This plate closes the bottom of a tilting cradle and carries the foot of a post that holds a glass pane. The post can be swung through 90° by hand.

Datum: the cradle's tilt pivot for distances ahead, its centre plane for sideways. Two upright side plates, 15 thick, have their inner faces at 170 each side. They may be slotted between 225 and 345 ahead.

The post turns about an upright axis 300 ahead, on a 30 mm pin in a flanged dry bush, 34 outside. It stands on the bush's flange with up to 12 kN, and pushes the pin sideways with up to 10 kN. A 16 mm dowel, fixed in your plate, ends the swing at both limits; it stands 62 from the axis, 45° to the left of straight ahead.

It stands out in site weather. We build 60 a year.

The post stands in the middle of a 340 mm span, so this is a plate in bending. Taken as simply supported, 12,000 × 340 / 4 = 1.02 kN·m. The plate is 153 mm deep from back to front, less the 34 mm bush hole: 119 mm. In 20 mm S355 that gives about 129 MPa; 12 mm would reach some 357, at the yield. The extra thickness also gives the bush and the dowel a proper seat.

A tab on each side, 90 mm long, passes into a slot in the side plate. The tabs set the plate's height and squareness before welding and carry the load in shear. They end 4 mm short of the outside face, which leaves room for a weld in the slot.

The outline is all straight lines, laser-cut. The bush seat is then bored, and the 16 mm dowel hole drilled undersize and reamed to H7, 43.8 mm ahead of the axis and 43.8 mm to its left. Straight from the drill it would come out too wide to hold a pressed-in m6 dowel, and the swing could lose its stop. Powder coat goes on with the finished cradle.

The part in CadQuery (millimetres):

```python
"""Lower cross plate."""

import math
import cadquery as cq

CRADLE_OUT = 185
CRADLE_T = 15
CRADLE_IN = CRADLE_OUT - CRADLE_T
TAB, CROSS_T = (235, 325), 20
POST_X = 300
SWING_STOP_R = 62
DRY_WALL = 2
LINK_SEAT = 30 + 2 * DRY_WALL


def polar(radius, angle, about=(0, 0)):
    return about[0] + radius * math.cos(math.radians(angle)), about[1] + radius * math.sin(math.radians(angle))


edge = [(215, CRADLE_IN), (TAB[0], CRADLE_IN), (TAB[0], CRADLE_OUT - 4), (TAB[1], CRADLE_OUT - 4), (TAB[1], CRADLE_IN), (368, CRADLE_IN)]

result = (
    cq.Workplane("XY")
    .workplane(offset=-CROSS_T / 2)
    .polyline(edge + [(x, -y) for x, y in edge[::-1]])
    .close()
    .moveTo(POST_X, 0)
    .circle(LINK_SEAT / 2)
    .moveTo(*polar(SWING_STOP_R, 45, (POST_X, 0)))
    .circle(16 / 2)
    .extrude(CROSS_T)
)
```
